At the front right corner of a tracked robot there is an open gap between the steel hull and the sheet cover's cheek; this part screens it and gives the cover's front corner a fixing point. Measured from the hull's vertical corner edge, where the nose meets the side wall, a 16 mm wide tab on the cheek presents its back face at 64.4 mm outboard, 34.3 mm rearward and 48 mm below the hull's top edge, turned 16.5 degrees from the side wall so that it closes toward the nose, and an M5 screw passes through it. The screw is driven from outside, where no hand can reach behind, the load is only the cover's corner shaking on rough ground, and we build 60 robots a year with one each.

The bracket must join a steel wall to a slanted tab and fill the space between. One folded sheet does both. I choose 3 mm S355, laser-cut, which welds directly to the hull.

It has three panels. A foot that reaches 31 mm back from the nose lies on the side wall for the weld. The front panel starts level with the nose and sweeps back 21 degrees across the gap. Its outer end folds back into a 21 mm flange parallel to the tab, with 0.2 mm left for the paint on both.

Nobody can hold a nut behind the flange, so it has a 6.4 mm hole for an M5 self-clinching nut. The panel is 65 mm high at the hull, and its top edge steps down toward the flange, which is 48 mm high. The small bracket is tumbled to take off its sharp edges before it is welded on and coated.

CAD program (OpenSCAD, mm):

```openscad
// Right bracket, where it stands on the robot: x = 0 is the robot's middle, the nose points to -y, and z = 0 is the ground.
//
// The hull's corner edge is at x = -235, y = -570, and its top edge at z = 456. The bracket is drawn for the left side, at +x, and mirrored.

$fn = 96;
eps = 0.1;

HULL_W = 470;
NOSE_Y = -570;
SIDE_X = HULL_W / 2;
COVER_X = 332;
COVER_Z = 520;
BROW = [276, -477, COVER_Z];
SHOULDER = [COVER_X, -200, COVER_Z];
JAW = [COVER_X, -489, 433];
PEAK_Y = -603;
PEAK_Z = 449;
FACET_WAY = cross(JAW - BROW, SHOULDER - BROW);
PEAK = [BROW.x - (FACET_WAY.y * (PEAK_Y - BROW.y) + FACET_WAY.z * (PEAK_Z - BROW.z)) / FACET_WAY.x, PEAK_Y, PEAK_Z];  // the cover's front corner, where the cheek ends
CHEEK_WAY = unit([PEAK.x - JAW.x, PEAK.y - JAW.y]);
CHEEK_OUT = [-CHEEK_WAY.y, CHEEK_WAY.x];
CHEEK_HOLE = 54;
SKIRT_HOLE_Z = 408;
BRACKET_T = 3;
BRACKET_SWEEP = 21;
BRACKET_FOOT = 28;
BRACKET_FLANGE = 21;
BRACKET_LOW = 381;
BRACKET_SHOULDER = 429;
BRACKET_TOP = 446;
BRACKET_STEP = [41, 436];  // foot of the step in its top edge: distance along the front, z
BRACKET_STEP_LEAN = 1;
BRACKET_STEP_R = 5;
TAB_REACH = 18;
TAB_GAP = 0.2;
CLINCH_SHANK = 6.4;  // M5 self-clinching nut

function unit(v) = v / norm(v);

function polar(radius, degrees) = radius * [cos(degrees), sin(degrees)];

function arc(centre, radius, from, to, steps = 24) =
    [for (i = [0:steps]) centre + polar(radius, from + (to - from) * i / steps)];

// A bend's axis, from the crease of the inner faces and the directions in which the two panels face.
function bend_axis(crease, first, second) =
    crease - polar(BRACKET_T / cos((second - first) / 2), (first + second) / 2);

// A point of the cover's cheek in plan, by its distance from the upright crease at the cheek's rear end.
function cheek(distance) = [JAW.x, JAW.y] + CHEEK_WAY * distance;

root = [SIDE_X + BRACKET_T, NOSE_Y + BRACKET_T];
sweep = polar(1, BRACKET_SWEEP);
length = ((cheek(0) - root) * CHEEK_OUT - TAB_REACH - TAB_GAP - BRACKET_T) / (sweep * CHEEK_OUT);
fold = root + sweep * length;

// Directions in which the outer faces look
foot_out = -180;
front_out = BRACKET_SWEEP - 90;
flange_out = atan2(CHEEK_OUT.y, CHEEK_OUT.x);

// Foot, front and flange with their bends, seen from above.
module plan() {
    root_axis = bend_axis(root, foot_out, front_out);
    fold_axis = bend_axis(fold, front_out, flange_out);
    flange_end = fold - CHEEK_WAY * BRACKET_FLANGE;
    polygon(concat(
        [root + [-BRACKET_T, BRACKET_FOOT]],
        arc(root_axis, 2 * BRACKET_T, foot_out, front_out),
        arc(fold_axis, 2 * BRACKET_T, front_out, flange_out),
        [flange_end + CHEEK_OUT * BRACKET_T, flange_end],
        arc(fold_axis, BRACKET_T, flange_out, front_out),
        arc(root_axis, BRACKET_T, front_out, foot_out),
        [root + [0, BRACKET_FOOT]]
    ));
}

// Heights along the front: x is the distance from the root, y is z. Both ends reach well past the bracket.
module elevation() {
    left = -BRACKET_FOOT;
    right = length + 2 * BRACKET_FLANGE;
    offset(r = BRACKET_STEP_R) offset(delta = -BRACKET_STEP_R)
        polygon([
            [left, BRACKET_LOW],
            [right, BRACKET_LOW],
            [right, BRACKET_SHOULDER],
            [length - BRACKET_T, BRACKET_SHOULDER],
            BRACKET_STEP,
            [BRACKET_STEP.x - BRACKET_STEP_LEAN, BRACKET_TOP],
            [left, BRACKET_TOP]
        ]);
}

// Closes the corner between hull and cheek: it sweeps back, its top steps down toward the flange, and the flange takes the cheek's tab.
module left_bracket() {
    hole = cheek(CHEEK_HOLE) - CHEEK_OUT * (TAB_REACH + TAB_GAP);
    difference() {
        intersection() {
            translate([0, 0, BRACKET_LOW - 1])
                linear_extrude(BRACKET_TOP - BRACKET_LOW + 2)
                    plan();
            translate([root.x, root.y, 0])
                rotate([90, 0, BRACKET_SWEEP])
                    linear_extrude(3 * BRACKET_FOOT, center = true)
                        elevation();
        }
        translate([hole.x, hole.y, SKIRT_HOLE_Z])
            rotate([0, -90, flange_out])
                translate([0, 0, -eps])
                    cylinder(d = CLINCH_SHANK, h = BRACKET_T + 2 * eps);
    }
}

mirror([1, 0, 0]) left_bracket();
```
